Please design the vessel of a disposable 12 x 75 mm culture tube. It is the whole product: it holds a 5 mL sample for mixing, spinning and reading by eye. We need 50 million a year.

Measure heights from the lowest point, on the axis. The mouth is at 75 mm, square to the axis. The outside drops freely into holes of 12.7 to 13 mm, and the bottom rests in a cushioned round cup of about 6 mm radius. The mouth takes plugs made for bores of 10.15 to 10.75 mm and slip-over caps for tubes up to 13 mm.

Brim volume is 6 mL or more; empty mass is 5 g or less. It is spun at up to 2,000 g with liquid of 1.2 g/mL, and pinched at 10 N. It meets -50 °C, steam at 121 °C, ethanol and bleach. It must be clear, leave the sample unchanged, trap no liquid and cut no gloves.

Steam, cold and a clear view of the sample point to glass, and borosilicate gives up little alkali. I form it from drawn tubing, which needs no draft: the mouth is fire-polished, the bottom closed and blown round, and the tube annealed.

A 10.5 mm bore suits the plugs and gives 6.25 mL to the brim. A 0.65 mm wall makes the outside 11.8 mm and the mass about 4 g. At 2,000 g the liquid puts at most about 1,200 x 19,620 x 0.054 = 1.27 MPa on the foot of the wall, so the hoop stress is 1.27 x 5.575 / 0.65 = 11 MPa. That is over the 7 MPa or so usually allowed for lasting tension in annealed borosilicate, but a spin lasts only minutes, and scuffed glass then breaks at roughly 30 MPa.

The bottom is a half sphere of 5.9 mm radius, to sit in the cup. Inside it is 5.25 mm, tangent to the bore, so no corner holds liquid. The pole is 1.0 mm thick, where glass gathers in closing.

The rim is a 0.75 mm round bead, 0.05 mm proud on each side. It leaves 10.4 mm for the plug and 11.9 mm outside.

The part in FreeCAD (millimetres):

```python
"""Tube."""

import math

import FreeCAD as App
import Part
from FreeCAD import Vector

TUBE_D = 11.8  # nominal 12 of the ASTM E890 size 12 x 75, for rack and adapter holes of 12.7 to 13
LENGTH = 75
WALL = 0.65  # that of the drawn tubing
BOTTOM_WALL = 1.0  # at the pole, where the glass gathers as the end closes
BEAD_D = 0.75  # section of the fire-polished rim
BEAD_PROUD = 0.05  # beyond the outside wall
BEAD_BLEND_R = 1.5  # where the bead flows into the wall
OUTER_R = TUBE_D / 2
BORE_R = OUTER_R - WALL  # takes a nominal 12 mm plug
BEAD_R = BEAD_D / 2
RIM_D = TUBE_D + 2 * BEAD_PROUD
BEAD_RING_R = RIM_D / 2 - BEAD_R
BEAD_Z = LENGTH - BEAD_R


def arc(x, z, radius, *angles):
    """Arc in the XZ plane about (x, z), through three angles in radians."""
    points = [Vector(x + radius * math.cos(a), 0, z + radius * math.sin(a)) for a in angles]
    return Part.Arc(*points).toShape()


def tube_section():
    """Half section through the axis: x is the radius, z the height."""
    # Round bottom
    outside = arc(0, OUTER_R, OUTER_R, -math.pi / 2, -math.pi / 4, 0)
    inside = arc(0, BOTTOM_WALL + BORE_R, BORE_R, 0, -math.pi / 4, -math.pi / 2)

    # Rim bead, blended into both sides of the wall
    reach = BEAD_R + BEAD_BLEND_R  # from the bead's centre to those of the blends
    outer_x = OUTER_R + BEAD_BLEND_R
    inner_x = BORE_R - BEAD_BLEND_R
    outer_a = math.acos((outer_x - BEAD_RING_R) / reach)
    inner_a = math.acos((BEAD_RING_R - inner_x) / reach)
    outer_z = BEAD_Z - reach * math.sin(outer_a)
    inner_z = BEAD_Z - reach * math.sin(inner_a)
    outer_blend = arc(outer_x, outer_z, BEAD_BLEND_R, math.pi, math.pi - outer_a / 2, math.pi - outer_a)
    bead = arc(BEAD_RING_R, BEAD_Z, BEAD_R, -outer_a, math.pi / 2, math.pi + inner_a)
    inner_blend = arc(inner_x, inner_z, BEAD_BLEND_R, inner_a, inner_a / 2, 0)

    # Straight wall
    outer_wall = Part.makeLine(Vector(OUTER_R, 0, OUTER_R), Vector(OUTER_R, 0, outer_z))
    inner_wall = Part.makeLine(Vector(BORE_R, 0, inner_z), Vector(BORE_R, 0, BOTTOM_WALL + BORE_R))
    pole = Part.makeLine(Vector(0, 0, BOTTOM_WALL), Vector(0, 0, 0))

    return Part.Face(
        Part.Wire([outside, outer_wall, outer_blend, bead, inner_blend, inner_wall, inside, pole])
    )


result = tube_section().revolve(Vector(0, 0, 0), Vector(0, 0, 1), 360)
Part.show(result)
```
